A processor board plugs onto the board below it and must come off again for repair. This part is the receiving half of the signal connection, soldered under the processor board. Distances are measured down from that board's underside.

- Own board: 1.6 mm thick; 2 × 32 holes of 1.0 mm at 2.54 mm pitch.
- The other board's face is at 10 mm; snap spacers fix this gap and must remain the only stop.
- The mating header is a shrouded box. Its rim is at 0.8 mm and its floor at 7.5 mm, with a cavity 6.4 × 84.2 mm.
- Its 64 pins are 0.64 mm square, at the same pitch, with their tips at 2.0 mm.
- Logic signals; flame-retardant; −10 to 50 °C.
- Quantity: 1,500 a year.

The header's floor is 7.5 mm away, and this part must not touch it, or the spacers would no longer set the gap. I make the body 7.1 mm high, which leaves 0.4.

In plan it needs only the pin field: 5.08 × 81.28 mm, two and thirty-two pitches. That leaves 0.66 mm on each side in the shroud and about 1.4 at each end, enough to find its way in by hand.

The 64 square ways run right through the body. The pins enter by 5.1 mm and stop 1.5 short of the bases of the contacts. Solder tails of 3 mm pass through the 1.6 mm board with 1.4 to spare.

Each way holds a sprung metal contact, in one piece with its tail. Plain ways that ended 0.5 mm from the board would carry no signal, as that plastic would part them from their tails. At 0.64 mm square, the pin's own size, they would neither let the pin in nor leave room for a spring beside it. So each entry is 0.9 mm square, which leaves 0.13 all round the pin, and has a 0.3 mm chamfer to lead it in.

From 1.6 mm behind the mating face, each way widens to 1.7 mm square. That leaves walls of 0.84 mm between the ways and 0.42 outside them. The wide part is open at the board's side, so that it can be moulded and the contact pushed in. The contact is a fork of 0.2 mm phosphor bronze strip, whose base wedges in the way 0.3 mm clear of the board. Its two leaves stand 0.44 mm apart where they grip, so the pin spreads each by 0.1. The stock socket comes with such contacts.

The body is injection moulded in flame-retardant, glass-filled PBT, which stays straight over this length when soldered. It is a stock pattern, so no mould is needed.

The part in FreeCAD (millimetres):

```python
"""Signal socket. Two-row socket, 2.54 pitch; it stops 0.4 short of its header's floor.

Z = 0 is the underside of the processor board, and +Z is the brief's "down": the part is drawn with its mating face up.
"""

import FreeCAD as App
import Part
from FreeCAD import Vector

PITCH = 2.54
PIN = 0.64
PIN_TAIL = 3
BOARD_GAP = 10
SIGNAL_ROWS = 32
HEADER_FLOOR = 2.5
ENTRY = 0.9  # square, at the mating face
LEAD_IN = 0.3
WAY = 1.7  # square, from the board to the entry
WAY_TOP = 5.5
STRIP = 0.2  # thickness of the contact's metal
STRIP_W = 0.8
BASE_Z = 0.5  # the face of the contact's base towards the pin
GRIP = 0.44  # between the free leaves, which the pin spreads
GRIP_Z = 4
TIP_Z = 4.8
rows = SIGNAL_ROWS
room = BOARD_GAP - HEADER_FLOOR
top = room - 0.4


def post(side, z, height):
    """A square post standing at z."""
    return Part.makeBox(side, side, height, Vector(-side / 2, -side / 2, z))


def at_contacts(shape):
    """Copies of a shape drawn on the Z axis, one at each contact."""
    copies = []
    for i in range(2):
        for j in range(rows):
            copy = shape.copy()
            copy.translate(Vector((i - 0.5) * PITCH, (j - (rows - 1) / 2) * PITCH, 0))
            copies.append(copy)
    return copies


def make_lead_in():
    """The cutter that chamfers an entry."""
    cutter = post(ENTRY + 2 * LEAD_IN, top - LEAD_IN, 1)
    return cutter.makeChamfer(LEAD_IN, [edge for edge in cutter.Edges if edge.BoundBox.ZMax < top])


def make_contact():
    """A strip folded into a fork, drawn free: its leaves grip two faces of the pin."""
    inner = [(WAY / 2 - STRIP, BASE_Z), (GRIP / 2, GRIP_Z), (ENTRY / 2, TIP_Z)]
    outer = [(x + STRIP, z) for x, z in reversed(inner)]
    half = inner + outer + [(WAY / 2, BASE_Z - STRIP)]
    section = half + [(-x, z) for x, z in reversed(half)]
    points = [Vector(x, -STRIP_W / 2, z) for x, z in section + section[:1]]
    return Part.Face(Part.makePolygon(points)).extrude(Vector(0, STRIP_W, 0))


socket = Part.makeBox(2 * PITCH, rows * PITCH, top, Vector(-PITCH, -rows * PITCH / 2, 0))
for cutter in (post(WAY, -1, WAY_TOP + 1), post(ENTRY, BASE_Z, room), make_lead_in()):
    socket = socket.cut(at_contacts(cutter))
# The plastic body and the metal contacts with their tails are drawn as one solid;
# the tails are of the same strip, but are drawn as plain square posts
socket = socket.fuse(at_contacts(make_contact()))
socket = socket.fuse(at_contacts(post(PIN, -PIN_TAIL, PIN_TAIL + BASE_Z - STRIP))).removeSplitter()

result = socket
Part.show(result)
```
